Our trip unit's face is made so that its settings can be sealed. As part of that it has two upright slots near its left edge, and each needs a small tab to close it.

Take the slot's centre as datum. The slot is 1.6 mm wide and 8 mm high, and goes straight through a 2 mm wall of flame-retardant polycarbonate. The case's edge lies 3.5 mm to the left. To the right, the nearest lamp's hole begins 4.7 mm away. Behind the wall there are 9.5 mm of air before the circuit board.

The tab is fitted from the front, before the unit is closed. It must stay put when brushed by a hand, indoors at up to 40 °C. Two go into each breaker, which makes 6,000 a year.

Closing a slot this small calls for a head that covers it and a tongue that grips it. Both come from one injection moulding. The material is the case's own flame-retardant polycarbonate, so the fit doesn't change with temperature.

The tongue is 1.4 mm thick and 7.8 mm high, so it enters the slot freely. Two pointed ribs on each broad side, 0.18 mm high, hold the tab without glue or a snap hook. They run from front to back and fade out over the last 0.5 mm, which leads them in. It is 2 mm deep, so it uses the wall's full thickness and ends flush inside, well away from the board.

A plain tongue, 1.68 mm thick, couldn't be relied on to go in or to hold. Slot and tongue can each come out of the mould about 0.05 mm off, so its fit would run from 0.18 mm of squeeze to a gap of 0.02 mm. Across the ribs the tongue is 1.76 mm, which leaves at least 0.06 mm to crush in the widest slot. In the narrowest slot 0.26 mm is crushed, of the 0.36 mm that the ribs on both sides add up to, and the tongue between them still has 0.1 mm of play.

The head is 4 × 12 mm. It covers the slot by about 1.2 mm at each side and 2 mm at each end, and stays 1.5 mm inside the case's edge. At 1.4 mm it is as thick as the tongue, so the piece cools evenly. Its sides lean 3° to leave the mould, and its corners are rounded by 1.2 mm.

The part in build123d (millimetres):

```python
"""Seal tab. The slot's centre is at x = 0, z = 0; the wall's outer face is at y = 0.5, and y runs into the case."""

from math import radians, tan
from build123d import *

ADD = Mode.ADD
ORIGIN = (0, 0)
DRAFT = 0.6  # degrees, on mouldings
TONGUE_T, TONGUE_RIB, LEAD_IN = 1.4, 0.18, 0.5  # thickness without ribs, a rib's height, and the length over which it fades out
UNIT_Y = 0.5
UNIT_WALL = 2


def front(y):
    """Its normal points to the front."""
    return Plane.XZ.offset(-y)


def grown(area, by):
    return area[0] - by, area[1] + by, area[2] - by, area[3] + by


def around(centre, width, height):
    return centre[0] - width / 2, centre[0] + width / 2, centre[1] - height / 2, centre[1] + height / 2


def field(u0, u1, v0, v1, r=0, mode=ADD):
    """A rectangle by its edges; with r it is rounded, up to a slot or a disc."""
    width, height = abs(u1 - u0), abs(v1 - v0)
    with Locations(((u0 + u1) / 2, (v0 + v1) / 2)):
        if r <= 0:
            Rectangle(width, height, mode=mode)
        elif 2 * r < min(width, height) - 0.01:
            RectangleRounded(width, height, r, mode=mode)
        elif abs(width - height) < 0.01:
            Circle(width / 2, mode=mode)
        else:
            SlotOverall(max(width, height), min(width, height), rotation=90 * (height > width), mode=mode)


def drafted(plane, area, depth, r=0, draft=DRAFT, root=0, mode=ADD):
    """A block or pocket from a plane, narrowing by the draft; r rounds its corners and root the edges of its far end."""
    lean = abs(depth) * tan(radians(draft))
    with BuildSketch(plane, mode=Mode.PRIVATE) as near:
        field(*area, r)
    with BuildSketch(plane.offset(depth), mode=Mode.PRIVATE) as far:
        field(*grown(area, -lean), r and r - lean)
    body = loft([near.sketch, far.sketch], ruled=True, mode=Mode.PRIVATE)
    add(body.fillet(root, body.faces().sort_by(Axis(plane.origin, plane.z_dir * depth))[-1].edges()) if root else body, mode=mode)


with BuildPart() as tab:
    drafted(front(UNIT_Y), around(ORIGIN, 4, 12), 1.4, r=1.2, draft=3)
    drafted(front(UNIT_Y), around(ORIGIN, TONGUE_T, 7.8), -UNIT_WALL, draft=0)
    bar = around(ORIGIN, *[(TONGUE_T + 2 * TONGUE_RIB) / 2**0.5] * 2)
    for z in (-2.5, 2.5):  # a square bar set on edge in the tongue stands out as a pointed crush rib on each broad side
        on_edge = Plane((0, UNIT_Y, z), x_dir=(1, 0, 1), z_dir=(0, -1, 0))
        drafted(on_edge, bar, LEAD_IN - UNIT_WALL, draft=0)
        drafted(on_edge.offset(LEAD_IN - UNIT_WALL), bar, -LEAD_IN, draft=15)  # sinks into the tongue by its end

result = tab.part
```
